A simulator cockpit rides on this plate, which six leg joints carry from below.

Datum: plate centre, underside, X to the right.

- Six joint housings bolt underneath in pairs, toward 30°, 150° and 270°. Each foot is centred 250 mm out and 87 mm to one side of its pair's line, and is 110 mm wide and 92 mm long.
- Each foot takes four M8 screws, 47 mm to each side and 34.5 mm in and out of its centre. The screws reach 9.5 mm into the plate.
- Each foot has two Ø8 dowels, 28 mm to each side of its centre, standing 6 mm into the plate.
- The cockpit frame has four M20 bolts on 500 x 308 mm.
- Load: 300 kg, accelerated upward at 0.5 g.
- An earth lug (M5) and a cable saddle (M4) go underneath.
- Dry indoor use; 50 plates a year.

Each cockpit bolt brings 300 × 14.7 / 4 = 1.1 kN. Two of the bolts fall between the housings of a pair. The other two hang between pairs, on a span of about 346 mm. Taken as a straight beam, a 12 mm plate with 228 mm of width left beside the bolt hole sees 1,100 × 346 / 4 / 5,470 = 17 MPa and sags about 0.14 mm. The bolt stands 93 mm outside the line between the feet, and the twist adds roughly 0.08 mm. A rider will feel neither.

Laser-cut S235 suits a flat part with many holes. The disc is Ø750, which leaves 81 mm from the cockpit bolts' centres to the rim. A Ø250 opening removes 4.6 kg where nothing is fastened.

The 24 M8 holes are tapped right through, since 12 mm of steel holds the 9.5 mm of screw. The dowel holes are blind and a press fit, drilled from below in the same jig as the threads, so that the joints keep their places. The earth and saddle threads are blind too.

The model, in CadQuery:

```python
"""Top plate."""

import math

import cadquery as cq

PITCH = {3: 0.5, 4: 0.7, 5: 0.8, 6: 1, 8: 1.25, 10: 1.5}
CORE = {3: 2.5, 4: 3.3, 5: 4.2, 6: 5, 8: 6.8, 10: 8.5}
POINT = 0.3  # a drill's point, by its diameter
DOWEL_D = 8
DOWEL_IN = 6
DOWEL_GRIP = 0.02
CORNERS = (210, 330, 90)
UPPER_SPAN = 174
TOP_D, TOP_OPENING, TOP_T = 750, 250, 12
PAYLOAD_D, PAYLOAD_X, PAYLOAD_Y = 22, 500, 308
UPPER_R = 345
EARTH_TOP = (0, -180)
EARTH_TAP = 7
EARTH_SADDLE = 40
SADDLE_TAP = 7
HOUSING_L = 92
HOUSING_FRONT = -49
HOUSING_MID = HOUSING_FRONT - HOUSING_L / 2
FOOT_HOLES = [(y, z) for y in (-47, 47) for z in (-34.5, 34.5)]
FOOT_DOWELS = (-28, 28)


def half_section(*points):
    """A profile of (radius, z) to be turned about Z."""
    return cq.Workplane("XZ").polyline(points).close()


def drill(body, at, d, depth, point=False):
    """A hole up from a point on the underside; point: it ends in the drill's cone."""
    r = d / 2
    room = half_section((0, 0), (r, 0), (r, depth), (0, depth + POINT * d * point)).revolve(360, (0, 0), (0, 1))
    return body.cut(room.translate((*at, 0)))


def tap(body, at, d, depth):
    """A blind tapped hole, drilled three pitches deeper than its thread."""
    body = drill(body, at, CORE[d], depth + 3 * PITCH[d], point=True)
    return drill(body, at, d, depth)


def turned(point, angle):
    """A point of a corner's own frame, seen from the centre."""
    x, y = point
    c, s = math.cos(math.radians(angle)), math.sin(math.radians(angle))
    return (x * c - y * s, x * s + y * c)


SIDES = (1, -1)
TOP_SCREWS = [turned((UPPER_R + HOUSING_MID + z, s * UPPER_SPAN / 2 + y), a + 60) for a in CORNERS for s in SIDES for y, z in FOOT_HOLES]
TOP_DOWELS = [turned((UPPER_R + HOUSING_MID, s * UPPER_SPAN / 2 + y), a + 60) for a in CORNERS for s in SIDES for y in FOOT_DOWELS]
PAYLOAD_HOLES = [(x * PAYLOAD_X / 2, y * PAYLOAD_Y / 2) for x in SIDES for y in SIDES]
DOWEL_BLIND = DOWEL_IN + 0.5
TOP_SADDLE = (EARTH_TOP[0] + EARTH_SADDLE, EARTH_TOP[1])

plate = (
    cq.Workplane("XY")
    .circle(TOP_D / 2)
    .circle(TOP_OPENING / 2)
    .pushPoints(PAYLOAD_HOLES)
    .circle(PAYLOAD_D / 2)
    .pushPoints(TOP_SCREWS)
    .circle(8 / 2)  # M8
    .extrude(TOP_T)
)
for at in TOP_DOWELS:
    plate = drill(plate, at, DOWEL_D - DOWEL_GRIP, DOWEL_BLIND, point=True)
plate = tap(plate, EARTH_TOP, 5, EARTH_TAP)
plate = tap(plate, TOP_SADDLE, 4, SADDLE_TAP)

result = plate
```
